The last 100 mm of a power supply's case needs a removable floor and rear wall that carries the fan. Sizes in mm: x from the case's middle, y from its front, z from its underside; the case is 54.5 x 40 and ends at y 321.5.
- The chassis has L slots in both walls for hooks at y 224 and 298.8, with 4.5 of slide, and M2 threads at y 270, z 3.8. Its walls step in 0.85 below z 6.5.
- The chassis roof is cut away behind y 307.7 from x -13.8 to 24.8; close it.
- Fan: 36 square, 52 g, centred at x 5.5, z 20.15, four 4 mm self-tapping screws on a 29.5 square, heads flush. It blows out 4.8 l/s.
- Apart from the socket's, no opening may pass a 5 mm ball.
- A host socket enters at x -24.1 to -14.8; leave it free.
- A 38 x 76 label underneath must not stand proud.
- 50,000 a year.

Floor, rear wall and roof band can be one folded piece, so the fan's screws pull on sheet that is held at the floor by hooks and screws. It is 0.8 mm DC01, zinc plated, from a progressive die.

Flanges 6.2 mm high fill the chassis' stepped walls. Four hooks, 4 mm wide, are turned in from them; two countersunk M2 holes stop the slide.

The rear wall starts at x = -13.5, which leaves 1.3 mm to the socket, and folds over onto the roof as a 38 mm band. Its grille has 31 hexagons, 4.7 mm across flats at 5.6 mm pitch, so the webs are 0.9 mm. They keep clear of the fan's screws. The open area is 5.9 cm², and 4.8 l/s leaves at about 8 m/s.

A recess of 40 x 76.5 mm, 0.3 mm deep, takes the label below the surface.

CAD program (FreeCAD, mm):

```python
"""Rear cover."""

import math
import FreeCAD as App
import Part
from FreeCAD import Vector

WIDTH, HEIGHT, LENGTH = 54.5, 40, 321.5
T, BEND_R = 0.8, 0.4
SIDE = WIDTH / 2
CORNER = T + BEND_R  # room that a square bend takes
FLANGE_H = 6.2  # the covers' flanges, flush with the walls
RELIEF = 1.2
RELIEF_Z = 8.5
SEAM_Y, SEAM_GAP, FLANGE_END = 222, 0.3, 317
REAR_HOOKS = [SEAM_Y + 2, 298.8]
HOOK_W = 4
HOOK_Z = 2.75
HOOK_REACH = 2.3
HOOK_WINDOW = 9
WINDOW_IN = 1.6
BAND_Y = 308  # the rear cover wraps onto the top as far as this
REAR_LOCKS = [(-1, 270), (1, 270)]
LOCK_Z = 3.8
SINK_DEPTH = 0.55  # countersinks in the sheet
LOCK_HEAD = 3.6
FAN_HEAD = 5.6
REAR_SEAT_Y = 270
REAR_SEAT = (40, 76.5, 0.3, 1)  # ends before the dimples
DIMPLE, DIMPLES, DIMPLE_Y = (2, 2, 0.3, 1), [-8, 0, 8], 311.2
FAN_PITCH = 29.5
FAN_AT = (5.5, 20.15)
GRILLE_W, GRILLE_AF, GRILLE_PITCH = 38, 4.7, 5.6
GRILLE_EDGE, GRILLE_EDGE_Z = SIDE - T - SEAM_GAP, (RELIEF_Z, HEIGHT - 2)  # above the step, it reaches out to the right wall
FAN_SCREWS = [(FAN_AT[0] + i * FAN_PITCH / 2, FAN_AT[1] + k * FAN_PITCH / 2) for i in (-1, 1) for k in (-1, 1)]


def rear(points):
    """Places on the outer face of the rear wall, with points given as x and z."""
    return [Vector(x, LENGTH, z) for x, z in points]


def block(xs, ys, zs):
    """A box between two x, two y and two z."""
    size = [b - a for a, b in (xs, ys, zs)]
    return Part.makeBox(*size, Vector(xs[0], ys[0], zs[0]))


def prism(points, along):
    """A closed outline, extruded."""
    return Part.Face(Part.makePolygon(points + points[:1])).extrude(along)


def bent(points, along, inside, outside):
    """A sheet profile, extruded, with its bends rounded at the numbered points."""
    body = prism(points, along)
    for corners, radius in ((inside, BEND_R), (outside, CORNER)):
        middles = [points[i] + along * 0.5 for i in corners]
        edges = [e for e in body.Edges if any((e.CenterOfMass - m).Length < 1e-4 for m in middles)]
        body = body.makeFillet(radius, edges)
    return body


def emboss(body, places, length, width, h, r):
    """A pad pressed inward, with walls at 45 degrees."""
    if length == width == 2 * r:
        pad = Part.makeCone(r + h, r, h)
    else:
        # the straight foot below z = 0 leaves room for the chamfer
        a, b = length + 2 * h, width + 2 * h
        pad = Part.makeBox(a, b, 2 * h, Vector(-a / 2, -b / 2, -h))
        pad = pad.makeFillet(r + h, [e for e in pad.Edges if abs(e.CenterOfMass.z) < h / 2])
        pad = pad.makeChamfer(h, [e for e in pad.Edges if e.CenterOfMass.z > h / 2])
    for x, y in places:
        body = body.fuse(pad.translated(Vector(x, y, T))).cut(pad.translated(Vector(x, y, 0)))
    return body


def countersink(body, places, inward, head):
    bore_r = head / 2 - SINK_DEPTH
    for place in places:
        bore = Part.makeCylinder(bore_r, T, place, inward)
        sink = Part.makeCone(head / 2, bore_r, SINK_DEPTH, place, inward)
        body = body.cut(bore.fuse(sink))
    return body


def tray(start, end, hooks):
    """A cover's floor and flanges, with hooks turned in from the flanges."""
    inner, root = SIDE - T, HOOK_Z + CORNER
    outline = [
        (-SIDE, FLANGE_H), (-SIDE, 0), (SIDE, 0), (SIDE, FLANGE_H),
        (inner, FLANGE_H), (inner, T), (-inner, T), (-inner, FLANGE_H),
    ]
    part = bent([Vector(x, start, z) for x, z in outline], Vector(0, end - start, 0), (5, 6), (1, 2))
    for y in hooks:
        window = block((SIDE - WINDOW_IN, SIDE), (y - HOOK_WINDOW / 2, y + HOOK_WINDOW / 2), (0, root))
        outline = [
            (SIDE, FLANGE_H), (SIDE, HOOK_Z), (SIDE - HOOK_REACH, HOOK_Z),
            (SIDE - HOOK_REACH, HOOK_Z + T), (inner, HOOK_Z + T), (inner, FLANGE_H),
        ]
        hook = bent([Vector(x, y - HOOK_W / 2, z) for x, z in outline], Vector(0, HOOK_W, 0), (4,), (1,))
        part = part.cut(window).cut(window.mirror(Vector(0, 0, 0), Vector(1, 0, 0)))
        part = part.fuse(hook).fuse(hook.mirror(Vector(0, 0, 0), Vector(1, 0, 0)))
    return part


def grille_holes():
    """The hexagons over the fan, clear of its screws."""
    cells = [(FAN_AT[0] + GRILLE_PITCH * (i + k % 2 / 2), FAN_AT[1] + GRILLE_PITCH * k * math.sqrt(3) / 2) for i in range(-3, 4) for k in range(-3, 4)]
    return [p for p in cells if math.dist(p, FAN_AT) < 16 and min(math.dist(p, s) for s in FAN_SCREWS) > 6.1]


left = FAN_AT[0] - GRILLE_W / 2

# the grille, and the band on top
outline = [
    (FLANGE_END, 0), (LENGTH, 0), (LENGTH, HEIGHT), (BAND_Y, HEIGHT),
    (BAND_Y, HEIGHT - T), (LENGTH - T, HEIGHT - T), (LENGTH - T, T), (FLANGE_END, T),
]
grille = bent([Vector(left, y, z) for y, z in outline], Vector(GRILLE_W, 0, 0), (5, 6), (1, 2))

hex_r = GRILLE_AF / 2 / math.cos(math.pi / 6)
hexagon = [Vector(hex_r * math.sin(i * math.pi / 3), 0, hex_r * math.cos(i * math.pi / 3)) for i in range(6)]

cover = (
    tray(SEAM_Y, FLANGE_END, REAR_HOOKS)
    .fuse(grille)
    .fuse(block((CORNER - SIDE, left - RELIEF), (FLANGE_END, LENGTH), (0, T)))
    .fuse(block((left, GRILLE_EDGE), (LENGTH - T, LENGTH), GRILLE_EDGE_Z))
    .removeSplitter()
    .cut([prism([p + v for v in hexagon], Vector(0, -T, 0)) for p in rear(grille_holes())])
)
cover = emboss(cover, [(0, REAR_SEAT_Y)], *REAR_SEAT)
cover = emboss(cover, [(x, DIMPLE_Y) for x in DIMPLES], *DIMPLE)
cover = countersink(cover, rear(FAN_SCREWS), Vector(0, -1, 0), FAN_HEAD)
for side, y in REAR_LOCKS:
    cover = countersink(cover, [Vector(side * SIDE, y, LOCK_Z)], Vector(-side, 0, 0), LOCK_HEAD)

result = cover.removeSplitter()
Part.show(result)
```
